- Turns a robot wrist's tool drive through 90° at 1:1. Two such gears mesh, on shafts whose axes cross at the datum point.
- Each shaft: Ø8 mm with a 3 × 3 × 8 mm key; its end is 11 mm from the datum, with an M3 end screw and a Ø12 mm washer.
- Axial stop: a bearing or shoulder 26 mm from the datum, with room for a 1 mm shim.
- Housing: Ø38 mm room round the driving gear's teeth, Ø35 mm round the driven gear's; on the driving side only Ø22 mm from 23 mm outward.
- 0.66 N m at peak, about 5,100 rpm, both ways; shared grease.
- Backlash wanted: 0.1 mm.
- The shop cuts straight teeth only.
- 800 a year.

Fifteen teeth of module 2 give a 30 mm pitch circle, and the tips stay inside about Ø32.5, which leaves 1.2 mm all round even in the Ø35 room. On a 45° cone, 15 teeth act like 15 / cos 45° = 21, so they are not undercut.

The teeth are straight, as the shop requires, and 5 mm wide at their tips, 7 mm at the pitch line. At 13 mm mean radius, 0.66 N m is only 50 N; wear at speed matters more. So the gear is 16MnCr5: turned, its gaps milled along the cone, then case-hardened and lapped with its partner.

A Ø19 hub enters the narrow part of the housing and ends 25 mm from the datum. Its ground back rests on the shim, which sets the mesh to 0.1 mm. The gear's front lies about 0.5 mm beyond the shaft's end, so the screw pulls it tight.

CAD program (FreeCAD, mm):

```python
"""Bevel gear."""

import math

import FreeCAD as App
import Part
from FreeCAD import Vector

KEY_WIDTH, KEY_WAY = 3, 1.4  # DIN 6885, with its depth in the hub
WHEEL_BORE = 8
BEVEL_MODULE, BEVEL_TEETH, BEVEL_FACE, BEVEL_TIP, BEVEL_ROOT, BEVEL_PLAY = 2, 15, 5, 1.7, 2.3, 0.05
BEVEL_CONE = BEVEL_MODULE * BEVEL_TEETH / math.sqrt(2)
BEVEL_HUB = (19, 18.5, 25)
SMALL_EDGE = 0.3


def on_cone(height, along=BEVEL_CONE):
    """Radius and z of a point above the pitch cone of a mitre gear, whose apex is the origin."""
    height *= along / BEVEL_CONE
    return (along + height) / math.sqrt(2), (along - height) / math.sqrt(2)


def bevel_flank(height):
    """Half the gap's width on the back cone, this far above the pitch line: a spherical involute."""
    pitch = math.pi / 4
    base = math.asin(math.sin(pitch) * math.cos(math.radians(20)))
    half_gap = 0

    def unwound(angle):
        angle = max(angle, base)
        roll = math.acos(min(1, math.cos(angle) / math.cos(base))) / math.sin(base)
        return roll - math.acos(min(1, math.tan(base) / math.tan(angle)))

    r, z = on_cone(height)
    for _ in range(5):
        cone = math.atan(r / z / math.cos(half_gap))
        half_gap = (math.pi / 2 + BEVEL_PLAY / BEVEL_MODULE) / BEVEL_TEETH + unwound(cone) - unwound(pitch)
    return r * math.tan(half_gap)


def bevel_blank():
    """The turned outside, from the small end of the teeth to the hub."""
    toe, (hub, back, end) = BEVEL_CONE - BEVEL_FACE, BEVEL_HUB
    tip = on_cone(BEVEL_TIP)
    return [on_cone(BEVEL_TIP, toe), tip, (tip[0], tip[1] + 1), (tip[0] + tip[1] + 1 - back, back), (hub / 2, back), (hub / 2, end)]


def bevel_gap():
    flank = [(bevel_flank(h), h) for h in (-BEVEL_ROOT, -1.3, -0.8, -0.3, 0.7, BEVEL_TIP)]
    sections = []
    for size in (0.5, 1.2):

        def point(w, h):
            r, z = on_cone(h)
            return Vector(r, -w, z) * size

        right, left = ([point(way * w, h) for w, h in flank] for way in (1, -1))
        width = flank[-1][0]
        edges = Part.makePolygon([left[1], left[0], right[0], right[1]]).Edges
        edges.append(Part.Arc(*right[1:4]).toShape())
        edges.append(Part.Arc(*right[3:]).toShape())
        edges += Part.makePolygon([right[-1], point(width, 9), point(-width, 9), left[-1]]).Edges
        edges.append(Part.Arc(left[5], left[4], left[3]).toShape())
        edges.append(Part.Arc(left[3], left[2], left[1]).toShape())
        sections.append(Part.Wire(edges))
    return Part.makeLoft(sections, True, True)


blank = bevel_blank()
z0, z1 = blank[0][1], blank[-1][1]
low, high = round(z0, 4), round(z1, 4)
bore = [
    (WHEEL_BORE / 2 + SMALL_EDGE, high),
    (WHEEL_BORE / 2, high - SMALL_EDGE),
    (WHEEL_BORE / 2, low + SMALL_EDGE),
    (WHEEL_BORE / 2 + SMALL_EDGE, low),
]
profile = [Vector(r, 0, z) for r, z in blank + bore]
gear = Part.Face(Part.makePolygon(profile + profile[:1])).revolve(Vector(0, 0, 0), Vector(0, 0, 1), 360)

gap = bevel_gap()
gaps = [gap.rotated(Vector(0, 0, 0), Vector(0, 0, 1), k * 360 / BEVEL_TEETH) for k in range(BEVEL_TEETH)]
gear = gear.cut(gaps).removeSplitter()

keyway = Part.makeBox(WHEEL_BORE / 2 + KEY_WAY, KEY_WIDTH, z1 - z0, Vector(0, -KEY_WIDTH / 2, z0))
gear = gear.cut(keyway).removeSplitter()

result = gear
Part.show(result)
```
